- Blank for the plate that shows a router spindle's ratings: power, speed range, voltage, current, power factor and protection class. The marking follows later.
- It sits on top of the spindle's cylinder block, on a flat face that reaches 76 mm to the left of the shaft and 84 mm to the right, and is 58 mm long between two joints.
- It must not cross either joint, because service people take the blocks apart.
- Datum: the shaft's centre line and the face's front joint. Two sunk M5 screw plugs lie below it, 37 mm behind that joint on the centre line, and 23 mm behind it and 20 mm to the left. Both should be covered.
- Fine wood dust, wiped off by hand; no load.
- We need 300 a year.

The face is 58 mm long and the plate may not cross its joints, so I make it 57 mm. Set flush with the front joint, it leaves 1 mm at the rear one.

Across the block it is 136 mm wide. Centred on the shaft, it covers both screw plugs and stays on the flat face, with 8 mm to spare on the narrower side.

It is laser-cut from 1 mm aluminium 5052-H32 sheet and anodised. The sheet lies flat across the plug holes and adds only 1 mm to the spindle's height. The corners have 4 mm radius, so a cleaning cloth does not catch on them. Glue holds it, so it needs no holes.

CAD program (build123d, mm):

```python
"""Rating plate. The origin is the middle of its rear edge, on the glued face and over the shaft's centre line; y runs forward, and the front joint is at y = 57."""

from build123d import *

RATING_W, RATING_L, RATING_T = 136, 57, 1


def rounded(corners):
    with BuildSketch() as outline:
        Polygon(*[corner[:2] for corner in corners], align=None)
        for x, y, radius in corners:
            if radius:
                fillet(outline.vertices().sort_by_distance((x, y, 0))[0], radius)
    return outline.sketch


def panel(x, y, w, length, radius):
    return rounded([(x + i * w / 2, y + k * length, radius) for i, k in [(-1, 0), (1, 0), (1, 1), (-1, 1)]])


with BuildPart() as piece:
    extrude(panel(0, 0, RATING_W, RATING_L, 4), RATING_T)

result = piece.part
```
